Where an aluminium post of 50 x 25 mm with 6 mm corners passes through a robot's white ABS deck, a gap of 1 mm shows all round. Design the trim that hides it and blends post into deck. The deck rises 6.8 degrees toward the rear, square to the post's wide faces, and on the post's front face a 20 mm wide tray bracket comes down to about 3 mm above the deck and must stay free. The trim is slid down from the post's top, carries no load, gets wiped with wet cloths, and is needed 1,200 times a year.

The flare curves in two directions and is in plain sight, so the collar is moulded in ABS, which bonds to the deck. It is small enough for a small mould that opens along the post.

It fits round the post with 0.2 mm of play and stands 34 mm high at the post's axis. The wall is 1.6 mm thick at the top. Toward the deck it sweeps out to about 11 mm from the post, which covers the gap at the sides and back and leaves a foot about 2 mm wide to bond to the deck. The sweep widens all the way down, so the part leaves the mould without slides.

The foot is cut at the deck's slope of 6.8 degrees and sits flat. Above a thin strip on the deck the front is open: the flare ends 2 mm behind the post's front face, so the bracket and its screw stay clear. That cut leans 1 degree for draft.

The flare alone leaves the 1 mm gap in front of the post open, and on either side of the post its cut end shows the hollow behind it, about 10 mm wide at the deck, where water from a wet cloth can run down through the gap. So a 1.5 mm web closes each end up to the post, and a strip 1.5 mm thick joins the ends across the post's front, flat on the deck. The strip reaches 4 mm ahead of the post, which covers the gap and leaves 3 mm to bond to the deck. It passes about 1 mm under the bracket, which is screwed on after the collar. For draft, the play at the webs' edges grows from 0.15 mm at the top to 0.3 mm at the deck, and the strip has the same 0.3 mm; that fine slit round the post stays.

The model, in CadQuery:

```python
"""Post collar."""

import math
import cadquery as cq

SCOOP = [(-313, 430, 0), (-297, 282, 70), (-70, 269, 1500), (120, 271, 900), (420, 307, 0)]
UPRIGHT = (50, 25)
UPRIGHT_R = 6
COLLAR_H, COLLAR_FLARE, COLLAR_WALL, COLLAR_PLAY, COLLAR_FRONT = 34, 11, 1.6, 0.2, 2
COLLAR_WEB, COLLAR_STRIP = 1.5, (1.5, 4)  # the strip's thickness, and its reach ahead of the post
WEB_PLAY = (0.3, 0.15)  # at the deck and at the top, for draft
DECK_SLOPE = (SCOOP[-1][1] - SCOOP[-2][1]) / (SCOOP[-1][0] - SCOOP[-2][0])
COLLAR_FOOT = cq.Face.makePlane(basePnt=(0, 0, 0), dir=(0, -DECK_SLOPE, 1))


def post_section(out, z):
    """The post's outline, grown by out, at height z."""
    face = cq.Face.makePlane(UPRIGHT[1] + 2 * out, UPRIGHT[0] + 2 * out, (0, 0, z))
    return face.fillet2D(UPRIGHT_R + out, face.Vertices()).outerWire()


def collar_body(front, wall=0):
    """Blends the post into the sloping deck; begins so far behind the post's front face. With a wall: the room inside."""
    sections = []
    for k in range(6):
        low = 1 - k / 5
        out = COLLAR_PLAY + COLLAR_WALL + COLLAR_FLARE * low ** 2.5 + low - wall * (1 + low ** 2 / 2)
        sections.append(post_section(out, COLLAR_H - (COLLAR_H + 4) * low))
    front_plane = cq.Face.makePlane(
        basePnt=(0, front - UPRIGHT[1] / 2, 0), dir=(0, 1, -math.tan(math.radians(1)))
    )
    return (
        cq.Workplane(obj=cq.Solid.makeLoft(sections))
        .split(COLLAR_FOOT)
        .solids(">Z")
        .split(front_plane)
        .solids(">Y")
    )


collar = collar_body(-COLLAR_STRIP[1])

# Open in front, where the lowest bracket sits, down to the strip
cut, far = COLLAR_FRONT - UPRIGHT[1] / 2, 2 * COLLAR_H
opening = (
    cq.Workplane("YZ")
    .polyline([(cut, COLLAR_STRIP[0] + DECK_SLOPE * cut), (cut + far * math.tan(math.radians(1)), far),
               (-far, far), (-far, COLLAR_STRIP[0] - DECK_SLOPE * far)])
    .close()
    .extrude(UPRIGHT[0], both=True)
)
collar = collar.cut(opening)

# The room stops short of the cut, which leaves a web at each end
collar = collar.cut(collar_body(COLLAR_FRONT + COLLAR_WEB, COLLAR_WALL))

# The post's way through webs and strip
post = cq.Solid.makeLoft([post_section(play, z) for z, play in zip((-2, COLLAR_H + 1), WEB_PLAY)])
collar = collar.cut(cq.Workplane(obj=post))

result = collar
```
